The power lead of a servo motor enters through this block on the frame's side. It must hold the lead against a 30 N pull and seat its seal. 20,000 a year; 90 °C, dripping water, flame-retardant.

Datum: the frame's flat, z outward.

- Frame: flat up to x = 1.2, then R21.8, falling away. Its window is 10.2 x 5.6 mm at (0, −1.7); M2 threads at (7, −4.4) and (−7, 4.4).
- Gasket, 17.8 x 12.8 mm: 0.8 mm free, 0.65 mm when squeezed.
- Lead: 7 mm. A hexagonal ferrule, 7.6 mm across flats and 4 mm long, is crimped on it; its inner rim is 9 x 0.5 mm. It comes from the frame's side.
- Seal ring: 9 mm outside, 4.3 mm long, put in from outside and squeezed to 3.5 mm.
- A snap cap squeezes it: bore 12 mm, narrowing to 11.4 mm at its floor; bead 11.4 mm across and 1.5 mm long at its mouth; 5 mm deep inside.
- Room: 25 mm outward.

Lead pull and sealing are kept apart, so that a tug never works on the seal. The block is moulded in glass-filled V0 PBT, stiff enough for a snap catch at 90 °C.

The foot, 18 x 13 mm, follows the frame's curve at the gasket's squeezed thickness. From inside, a 9.6 mm bore leads to a shoulder at z 6.5. The ferrule's rim stops there on about 14 mm², so 30 N makes only 2 MPa. Beyond it, a hexagonal pocket of 7.56 mm grips the 7.6 mm ferrule and stops the lead turning.

The seal has its own seat from z 11.7 to the nipple's end at 15.2, exactly 3.5 mm. The cap stops on that end, which fixes the squeeze.

The nipple is 12 mm over its barb and 11.24 mm behind it, so the cap's bead has 0.08 mm of play. Two slides form the barb. The screw heads sit in sunk corners at z 3, below the block's 5 mm top; the two other corners are cored.

CAD program (CadQuery, mm):

```python
"""Power outlet. Origin on the frame's flat; z points along the lead."""

from math import copysign, cos, radians, tan
import cadquery as cq

HALF = 20
CORNER_SHIFT = 1.8  # the frame's two large round corners are struck from this far beyond its axis
OUTLET_Y = 3
OUTLET = (18, 13, 5)
OUTLET_DRAFT = 1
GASKET_FITTED = 0.65
OUTLET_SCREWS = [(7, -4.4), (-7, 4.4)]
OUTLET_SEAT, OUTLET_SEAT_R = 3, 2.1
OUTLET_ROOM = (9.6, 6.5)  # for the cores, up to the shoulder that takes the lead's pull
GLAND_NECK = (12.4, 10.2)
NIPPLE = (12, 15.2)  # diameter, and its end, on which the cap stops
BEAD = (0.3, 1.5, 30)  # the cap snaps on by a bead, which strips off the mould's core: height, length, lean of its catching face
BEAD_PLAY, BARB_LAND = 0.08, 1
SEAL = (9, 11.7, 4.3)  # outside, seat, free length; the cap shortens it by 19% and so closes it on the lead
FERRULE = (7.6, 4)
FERRULE_FIT = 0.04  # tight in its pocket
POWER_LEAD_D = 7
LEAD_HOLE = POWER_LEAD_D + 0.4


def revolved(*points):
    """A section of (radius, height) points, revolved about Z."""
    return cq.Workplane("XZ").polyline(points).close().revolve(360, (0, 0, 0), (0, 1, 0))


def saddle(lift):
    """The frame, thicker by lift, as the outlet sees it: a flat that runs into a large round corner."""
    r = HALF + lift + CORNER_SHIFT
    return (
        cq.Workplane("XZ")
        .moveTo(-HALF, lift)
        .lineTo(OUTLET_Y - CORNER_SHIFT, lift)
        .tangentArcPoint((r, -r))
        .lineTo(-HALF, lift - r)
        .close()
        .extrude(HALF, both=True)
    )


def catch_line(play=0):
    """From the cap's bead over the catching face to the nipple's end, as (radius, height above the neck). The nipple leaves play at both ends."""
    r, (height, length, lean) = NIPPLE[0] / 2, BEAD
    root, slope = r - height - play, tan(radians(lean))
    crest = length + height * slope
    return [(root, length - play * slope), (r, crest), (r, crest + BARB_LAND), (root, NIPPLE[1] - GLAND_NECK[1])]


(w, h, top), (neck_d, neck_end), end, (room_d, shoulder) = OUTLET, GLAND_NECK, NIPPLE[1], OUTLET_ROOM
barb = [(r, neck_end + z) for r, z in catch_line(BEAD_PLAY)]

# The foot narrows both ways from the gasket's face
outlet = (
    cq.Workplane("XY", origin=(0, 0, GASKET_FITTED))
    .placeSketch(cq.Sketch().rect(w, h).vertices().fillet(0.8))
    .extrude(top - GASKET_FITTED, taper=OUTLET_DRAFT)
)
skirt = (
    cq.Workplane("YX", origin=(0, 0, GASKET_FITTED))
    .placeSketch(cq.Sketch().rect(h, w).vertices().fillet(0.8))
    .extrude(2, taper=OUTLET_DRAFT)
)
outlet = outlet.union(skirt).cut(saddle(GASKET_FITTED))
outlet = outlet.union(
    revolved((0, top), (neck_d / 2 + 0.05, top), (neck_d / 2 - 0.05, neck_end), (barb[0][0], neck_end), *barb, (0, end))
)

# Room for the cores, the lead's passage, the seal's seat and the ferrule's pocket
outlet = outlet.cut(
    revolved((0, -2), (room_d / 2 + 0.1, -2), (room_d / 2 - 0.1, shoulder), (LEAD_HOLE / 2, shoulder),
             (LEAD_HOLE / 2, SEAL[1]), (SEAL[0] / 2, SEAL[1]), (SEAL[0] / 2 + 0.05, end), (0, end))
)
outlet = outlet.cut(
    cq.Workplane("XY", origin=(0, 0, shoulder))
    .polygon(6, (FERRULE[0] - FERRULE_FIT) / cos(radians(30)))
    .extrude(FERRULE[1] + 0.2)
)

# Two corners are sunk for the screws, the other two are cored
outlet = outlet.cut(
    cq.Workplane("XY", origin=(0, 0, OUTLET_SEAT))
    .pushPoints([(x + copysign(OUTLET_SEAT_R, x), y + copysign(OUTLET_SEAT_R, y)) for x, y in OUTLET_SCREWS])
    .rect(4 * OUTLET_SEAT_R, 4 * OUTLET_SEAT_R)
    .extrude(top - OUTLET_SEAT)
    .edges("|Z")
    .fillet(OUTLET_SEAT_R)
)
outlet = (
    outlet.copyWorkplane(cq.Workplane("XY", origin=(0, 0, top)))
    .pushPoints(OUTLET_SCREWS)
    .hole(2 * 1.1)
    .pushPoints([(x, -y) for x, y in OUTLET_SCREWS])
    .hole(2 * 0.7, 2.5)
)

result = outlet
```
